Two million of these sheets a year make up the 50 mm long stator cores of a servo motor. The core is shrunk into an aluminium housing bored 110 H7, which reaches 100 °C and must not let it turn at 18 Nm; inside it runs an eight-pole rotor, 68.6 mm across, with 0.83 mWb a pole. A machine winds twelve coils, each of 57 turns of 0.75 mm wire round one tooth, and the end insulators have 2.3 mm pegs on a 100 circle at 60, 180 and 300° from a tooth's middle.

This number pays for a progressive die, and 0.5 mm M400-50A sheet makes the core from 100 pieces.

The outside is 110.18, so that a bore at the top of H7 still leaves 0.145 of shrink, of which 100 °C takes about 0.10. The bore of 70 gives a 0.7 running gap.

Teeth are 10.5 wide: with 0.87 of a pole's flux in one tooth, that is 0.72 mWb on 525 mm², or 1.4 T. Half a pole's flux passes the ring behind the slots, which is 5.7 at its thinnest, at 1.5 T. Slots open through a 2.5 mouth, three wires wide.

The 2.6 peg holes lie behind teeth. One notch in the rim, 3.7 wide, lines the sheets up for stacking.

The part in build123d (millimetres):

```python
"""Stator lamination."""

import math
from build123d import *

SLOTS = 12
SHEET = 0.5
STATOR_D = 110
STATOR_BORE = 70
STATOR_SHRINK = 0.18  # in H7, joined at 190 C; a housing at 100 C takes 0.1 away, and the rest holds over 300 Nm
NOTCH_R, NOTCH_W = 53.5, 3.7  # lines the sheets up in the stacking jig, and clocks the stack in the gripper
TOOTH, SLOT_TOP, SLOT_BOTTOM, SLOT_MOUTH, SLOT_R = 10.5, 37, 49, 2.5, 1
PEG_CIRCLE = 100
PEG_HOLE = 2.6
SLOT_ANGLE = 360 / SLOTS


def tan(degrees):
    return math.tan(math.radians(degrees))


def polar(radius, degrees):
    return radius * math.cos(math.radians(degrees)), radius * math.sin(math.radians(degrees))


def outline(corners, plane=Plane.XY):
    """A face through corners (x, y) or (x, y, radius)."""
    points = [c[:2] for c in corners]
    if sum(a[0] * b[1] - a[1] * b[0] for a, b in zip(points, points[1:] + points[:1])) < 0:
        points.reverse()
    with BuildSketch(plane) as sketch:
        Polygon(*points, align=None)
        for corner in corners:
            if len(corner) > 2 and corner[2]:
                fillet(sketch.vertices().sort_by_distance((*corner[:2], 0))[0], corner[2])
    return sketch.sketch


def slot_half(radius):
    """Half a slot's width, that far from the axis along its middle."""
    return radius * tan(SLOT_ANGLE / 2) - TOOTH / 2 / polar(1, SLOT_ANGLE / 2)[0]


def slot_corners():
    """One slot about the X axis, open to the bore."""
    side = [(STATOR_BORE / 2 - 1, SLOT_MOUTH / 2), (SLOT_TOP, SLOT_MOUTH / 2, 0.3), (SLOT_TOP, slot_half(SLOT_TOP), 0.3), (SLOT_BOTTOM, slot_half(SLOT_BOTTOM), SLOT_R)]
    return [(x, -y, *r) for x, y, *r in side] + side[::-1]


PEG_SPOTS = [polar(PEG_CIRCLE / 2, angle) for angle in (60, 180, 300)]
NOTCH_CORNERS = [(NOTCH_R, NOTCH_W / 2, 0.5), (NOTCH_R, -NOTCH_W / 2, 0.5), (STATOR_D / 2 + 0.4, -NOTCH_W / 2), (STATOR_D / 2 + 0.4, NOTCH_W / 2)]

with BuildPart() as part:
    with BuildSketch():
        Circle((STATOR_D + STATOR_SHRINK) / 2)
        Circle(STATOR_BORE / 2, mode=Mode.SUBTRACT)
        slot = outline(slot_corners())
        with PolarLocations(0, SLOTS, SLOT_ANGLE / 2):
            add(slot, mode=Mode.SUBTRACT)
        with Locations(*PEG_SPOTS):
            Circle(PEG_HOLE / 2, mode=Mode.SUBTRACT)
        add(outline(NOTCH_CORNERS), mode=Mode.SUBTRACT)
    extrude(amount=SHEET)

result = part.part
```
